- Joins a small air cylinder's rod to a slider that runs in its own channel. The two axes never quite agree, and the rod must not press the slider sideways.
- Datum: the rod's end face; distances run toward the slider.
- Rod: 8 mm across, thread M4, 10 deep.
- Slider end face at 2.5. Behind a lip 3 thick lies a cross slot, 4.5 long in the stroke's direction and 13 wide. The lip's opening is 4.5 wide. Both are open at the bottom, so the slider drops over the coupler; their roof is 4.5 above the axis.
- Outside the slider it must enter a 10 mm hole.
- Force: 90 N pull, 120 N push, up to 60 strokes a minute. Lost motion 0.2 at most.
- Dry. Must be tightened by a spanner. 400 a year.

A headed stud in a slot pulls and pushes but leaves the slider free sideways. It is turned from 303 bar, which cuts cleanly and doesn't rust.

The head is 8 mm across and 4.4 mm thick in the 4.5 mm slot, so the lost motion is 0.1 mm. The neck is 4 mm in the 4.5 mm opening: the axes may differ by 0.25 mm either way. The head's top lies 0.5 mm under the slot's roof, which allows for height.

A collar, 8 mm across and 2 mm thick, seats on the rod's face. Push goes through that face and not through the thread. It stays 0.5 mm off the slider and enters the 10 mm hole with 1 mm around it. Two milled flats, 7 mm apart, take the spanner.

The M4 stud is 8 mm long, with a relief 3 mm across under the collar so that it screws home. That is the weakest section: 90 N / 7.07 mm² = 13 MPa in pull.

CAD program (OpenSCAD, mm):

```openscad
// Coupler. Its M4 stud seats on the piston rod at z = 0.

$fn = 96;
eps = 0.01;

SIDES = [-1, 1];
SHAFT_FLAT = 0.5;
ROD_D = 8;
COUPLER_SLOT = 4.5;
COUPLER_LIP = 3;
COUPLER_PLAY = 0.05;
COUPLER_HEX = 2;
COUPLER_STUD = 8;
COUPLER_RELIEF = [3, 1.5];  // diameter, length
COUPLER_NECK = [COUPLER_HEX, COUPLER_HEX + 0.5 + COUPLER_LIP + COUPLER_PLAY];  // z limits

r = ROD_D / 2;
collar = COUPLER_NECK[0];
head = COUPLER_NECK[1];
root = COUPLER_RELIEF[0];
relief = COUPLER_RELIEF[1];
end = head + COUPLER_SLOT - 2 * COUPLER_PLAY;

module coupler() {
    difference() {
        rotate_extrude()
            polygon([
                [0, -COUPLER_STUD], [root / 2, -COUPLER_STUD], [2, 0.5 - COUPLER_STUD],
                [2, -relief], [root / 2, -relief], [root / 2, 0],
                [r, 0], [r, collar], [2, collar],
                [2, head], [r, head], [r, end], [0, end]
            ]);
        for (s = SIDES)  // spanner flats
            translate([0, s * r, collar / 2])
                cube([2 * r, 2 * SHAFT_FLAT, collar + 2 * eps], center = true);
    }
}

coupler();
```
